A deck under a machine's front hood carries its hydraulic and fuel units, about 40 kg. Positions are across from the middle and up the slope from the front bulkhead.

- Two side shelves, 690 mm apart, slope at 8 degrees. They have M10 threads at ±368, 40 and 420.
- Units with M8 feet: valve bank at (-245 ±50, 333 ±108), manifold (-190 ±122, 140 ±48), air cleaner (250 ±86, 300 ±70), fuel filter (68 ±48, 152).
- Main fuse: two M4 screws at (75, 50 ±24). Isolator: 22 mm neck at (20, 80).
- A fuel filler with a 76 mm cap comes up at (150, 95).
- A control box's two upright legs stand at ±125, from 218 to 450.
- Hoses pass down to the pumps between the legs.
- Shock to 3 g; oil and dust.
- 60 a year.

The units' feet bolt down from above, so one flat plate can carry them. It goes in as a finished assembly with four M10 bolts. It is 4.8 mm S235, laser-cut to 770 x 440 mm.

The hoses get a window of 200 x 195 mm between the box's legs, with 25 mm corners. The weakest section is beside it: 245 mm of plate remain, and 212 mm where the isolator's hole and one of the fuel filter's stand in line. The plate itself weighs 11 kg. At 3 g it and the units weigh 1,500 N, the moment over the 690 mm span is 129 Nm, and the stress is about 160 MPa, under S235's yield of 235 MPa. At rest the deck sags some 4 mm, which the hoses allow.

The fourteen M8 feet get 10.5 mm holes, with room below for weld nuts. An M8 weld nut to DIN 929 has a 10.5 mm collar that must enter the plate, and a plain 9 mm clearance hole would be 1.5 mm too small for it. The fuse's M4 threads are tapped straight into the plate. An 82 mm hole lets the filler's cap pass, so the deck lifts off without touching the fuel tank.

The model, in FreeCAD:

```python
"""Valve deck."""

import math
import FreeCAD as App
import Part
from FreeCAD import Vector

T5 = 4.76
T6 = 6.35
SIDES = (1, -1)  # left, right
CLEAR = {3: 3.4, 4: 4.5, 5: 5.5, 6: 6.6, 8: 9, 10: 11, 12: 13.5, 16: 17.5, 20: 22}
SHELF = [(290, 638), (760, 705), (1640, 705)]
DECK_BOLTS = [(368, 40), (368, 420)]
FILLER_AT = (150, 383)
DECK_X, DECK_V, DECK_HOLE = 385, (15, 455), (-95, 105, 235, 430)
VALVES_AT = (-245, 333)
VALVE_FEET = [(s * 50, k * 108) for s in SIDES for k in SIDES]
MANIFOLD_AT = (-190, 140)
MANIFOLD_FEET = [(s * 122, k * 48) for s in SIDES for k in SIDES]
CLEANER_AT, CLEANER_FEET, ISOLATOR_AT = (250, 300), [(s * 86, k * 70) for s in SIDES for k in SIDES], (20, 80)
FUSE_AT = (75, 50)
FUSE_SCREWS = [(FUSE_AT[0], FUSE_AT[1] + s * 24) for s in SIDES]
FUEL_FILTER_AT, FUEL_FILTER_FEET = (68, 152), [(s * 48, 0) for s in SIDES]


def oblong(u0, u1, v0, v1, r, z0, z1):
    """A block from z0 to z1 with its upright edges rounded."""
    block = Part.makeBox(u1 - u0, v1 - v0, z1 - z0, Vector(u0, v0, z0))
    upright = [e for e in block.Edges if e.BoundBox.ZLength > (z1 - z0) / 2]
    return block.makeFillet(r, upright)


def holes(d, spots):
    """Cutters for holes at (u, v), through the whole deck."""
    return [Part.makeCylinder(d / 2, T5 + 2, Vector(u, v, -1)) for u, v in spots]


DECK_FEET = [(at[0] + u, at[1] + v) for at, feet in ((VALVES_AT, VALVE_FEET), (CLEANER_AT, CLEANER_FEET), (FUEL_FILTER_AT, FUEL_FILTER_FEET), (MANIFOLD_AT, MANIFOLD_FEET)) for u, v in feet]


def make_valve_deck():
    # the filler stands upright over FILLER_AT; its v is measured up the top of the sloping shelf
    (y0, z0), (y1, z1) = SHELF[:2]
    slope = math.atan2(z1 - z0, y1 - y0)
    filler = (FILLER_AT[0], (FILLER_AT[1] - y0) / math.cos(slope) + T6 * math.tan(slope))

    deck = oblong(-DECK_X, DECK_X, *DECK_V, 10, 0, T5)
    cutters = [oblong(*DECK_HOLE, 25, -1, T5 + 1)]
    cutters += holes(82, [filler])
    cutters += holes(CLEAR[10], [(s * x, v) for s in SIDES for x, v in DECK_BOLTS])
    cutters += holes(10.5, DECK_FEET)  # the collars of the M8 weld nuts enter these from below
    cutters += holes(4, FUSE_SCREWS)
    cutters += holes(22.5, [ISOLATOR_AT])
    return deck.cut(cutters)


result = make_valve_deck()
Part.show(result)
```
